A robot arm's upper link is a 48 × 2.5 mm aluminium tube between two joints, and this part connects the tube to a joint's drive at each end. Four a year. Along the joint's axis from the drive's mounting face: a fixed flange 94 mm across ends at 10 mm, and the heads of its six M4 screws, 7 mm across on an 85 mm circle, at 14 mm; a fixed neck 60 mm across, with a lip seal for the spindle in its end, ends at 29 mm; the turning spindle's head, 45 mm across, ends at 40 mm, with six M5 and a 5 mm dowel on a 34 mm circle and a central M8. The tube leaves square to the axis, centred at 59 mm. An outer cap with a 46 mm spigot 7 mm long closes the joint at 87 mm. The drive gives up to 100 N m. Sand must be kept from the gap round the neck, and the arm's own weight loads the joint, so every gram counts.

Everything but the tube is round about one axis, so the hub is a turned drum, 80 mm across and 72 mm long, in 6061 that welds to the tube.

A web sits on the spindle's head, with a 45 mm socket 9 mm deep for centring and 9.5 mm of metal under the screw heads. Below it a skirt with a 62 mm bore reaches over the fixed neck with 1 mm of gap, which keeps most sand from the seal. It ends at 15 mm, 1 mm clear of the flange's screw heads. Above it a 46 mm bore gives room for a key and takes the cap.

The tube enters a 48.4 mm socket, 14 mm deep, and is TIG-welded round the outside. A 4.5 mm hole vents it, or hot air would blow through the weld. Welding pulls the seats out of line, so they are finished afterwards.

Eight 12 mm holes, 50 mm deep, take out weight on the side away from the tube.

The model, in CadQuery:

```python
"""Arm hub."""

import cadquery as cq

CLEARANCE = {5: 5.5, 8: 9}
LEAD = 0.5  # lead-in chamfer
STOCK_PLAY = 0.4
DOWEL_PLAY = 0.05
SEAL = (45, 55, 6)
HUB_Z = 31
OUTPUT_D, OUTPUT_Z, OUTPUT_WEB, OUTPUT_BOLT_R = SEAL[0], 40, 9.5, 17  # the spindle's head: pilot, face, and the hub's web on it
OUTPUT_DOWEL = (5, 16)  # six M5 at 8 N m carry the torque
DRUM_D = 80
DRUM_FROM = 15
DRUM_TO = 87
TUBE_Z = 59
DRUM_SOCKET_R = 26
DRUM_BORE = 46
UPPER_TUBE = (48, 2.5)

web_top = OUTPUT_Z + OUTPUT_WEB

# the tube leaves toward +x
hub = (
    cq.Workplane("XZ")
    .polyline([
        (31, DRUM_FROM + LEAD),
        (31 + LEAD, DRUM_FROM),
        (DRUM_D / 2 - LEAD, DRUM_FROM),
        (DRUM_D / 2, DRUM_FROM + LEAD),
        (DRUM_D / 2, DRUM_TO - LEAD),
        (DRUM_D / 2 - LEAD, DRUM_TO),
        (DRUM_BORE / 2 + LEAD, DRUM_TO),
        (DRUM_BORE / 2, DRUM_TO - LEAD),
        (DRUM_BORE / 2, web_top),
        (0, web_top),
        (0, OUTPUT_Z),
        (OUTPUT_D / 2, OUTPUT_Z),
        (OUTPUT_D / 2, HUB_Z + LEAD),
        (OUTPUT_D / 2 + LEAD, HUB_Z),
        (31, HUB_Z),
    ])
    .close()
    .revolve(360, (0, 0), (0, 1))
)

# what the hub needs to sit on the spindle's head
hub = (
    hub.copyWorkplane(cq.Workplane("XY", origin=(0, 0, web_top)))
    .polarArray(OUTPUT_BOLT_R, 30, 360, 6)
    .hole(CLEARANCE[5], OUTPUT_WEB)
    .pushPoints([(-OUTPUT_BOLT_R, 0)])
    .hole(OUTPUT_DOWEL[0] + DOWEL_PLAY, OUTPUT_WEB)
    .pushPoints([(0, 0)])
    .hole(CLEARANCE[8], OUTPUT_WEB)
)

hub = (
    hub.copyWorkplane(cq.Workplane("YZ", origin=(DRUM_D / 2, 0, TUBE_Z)))
    .pushPoints([(0, 0)])
    .hole(UPPER_TUBE[0] + STOCK_PLAY, DRUM_D / 2 - DRUM_SOCKET_R)
)

# vents the tube for welding
hub = (
    hub.copyWorkplane(cq.Workplane("YZ", origin=(DRUM_SOCKET_R, 0, TUBE_Z + 10)))
    .pushPoints([(0, 0)])
    .hole(4.5, DRUM_SOCKET_R - DRUM_BORE / 2 + 1)
)

# for lightness
hub = (
    hub.copyWorkplane(cq.Workplane("XY", origin=(0, 0, DRUM_TO)))
    .polarArray(31.5, 75, 210, 8)
    .hole(12, 50)
)

result = hub
```
